Two right-angle gearboxes stand inside the hull of a small tracked robot, one against each side wall, and the tracks' pull tries to tilt them. Design the piece that joins their tops, so that the walls don't have to resist the bending. Measured from the hull's centre line, the gearboxes' flat tops are 90 mm square, with 8 mm rounded front and rear edges, and centred 107 mm to each side. Each has four M8 threads, 14 mm deep, 60 mm apart across the hull and 52 mm apart fore and aft. Each gearbox can load the piece with 90 N·m, about the vertical or about the fore-and-aft axis, both sides in opposition. There is 50 mm of free height above the tops. The hull is dry inside, and we build 40 a year.

The two moments oppose each other, so this is a beam in pure bending, 304 mm long to cover both tops. A flat strip 90 mm wide and 3 mm thick handles bending about the vertical. About the fore-and-aft axis its section modulus is only 135 mm³, and 90 N·m would put 670 MPa into it.

I fold up both long edges to 30 mm. The channel then has about 1,400 mm³ at the screw holes, and the stress falls to 65 MPa, well within 5052-H32. That alloy also folds at a 3 mm inside radius without cracking.

The part is one laser-cut blank with two bends. The flanges stand upward, so the underside lies flat on both gearboxes. Eight 9 mm holes match the M8 threads and leave room to line up two separately mounted gearboxes. The screw heads clear the bends. It stays bare, since the hull is dry.

The model, in CadQuery:

```python
"""Gearbox tie. Joins the two gearboxes into one beam across the hull, so that the tracks' pull doesn't bend its sides."""

import cadquery as cq

HULL_HALF = 230
HULL_T = 3
HULL_IN = HULL_HALF - HULL_T
GEARBOX = 90
MOTOR_X = 120
GEARBOX_FEET = (52, 60)
TIE_T = 3
TIE_FLANGE = 30
CLEAR = {2.5: 2.9, 3: 3.4, 4: 4.5, 5: 5.5, 6: 6.6, 8: 9, 10: 11, 12: 13.5}


def corners(w, h=None, about=(0, 0)):
    return [(about[0] + s * w / 2, about[1] + t * (h or w) / 2) for s in (-1, 1) for t in (-1, 1)]


def block(length, width, height, z, r):
    """A block standing on z, its long bottom edges rounded at radius r."""
    return (
        cq.Workplane("XY", origin=(0, 0, z))
        .box(length, width, height, centered=(True, True, False))
        .edges("|X and <Z")
        .fillet(r)
    )


TIE_SCREWS = [p for s in (-1, 1) for p in corners(*GEARBOX_FEET[::-1], (s * (HULL_IN - MOTOR_X), 0))]

x, y = HULL_IN - MOTOR_X + GEARBOX / 2, GEARBOX / 2

# Sheet metal channel, bent at an inner radius of TIE_T
result = (
    block(2 * x, 2 * y, TIE_FLANGE, 0, 2 * TIE_T)
    .cut(block(2 * x + 2, 2 * (y - TIE_T), TIE_FLANGE, TIE_T, TIE_T))
    .copyWorkplane(cq.Workplane("XY", origin=(0, 0, TIE_T)))
    .pushPoints(TIE_SCREWS)
    .hole(CLEAR[8], TIE_T)
)
```
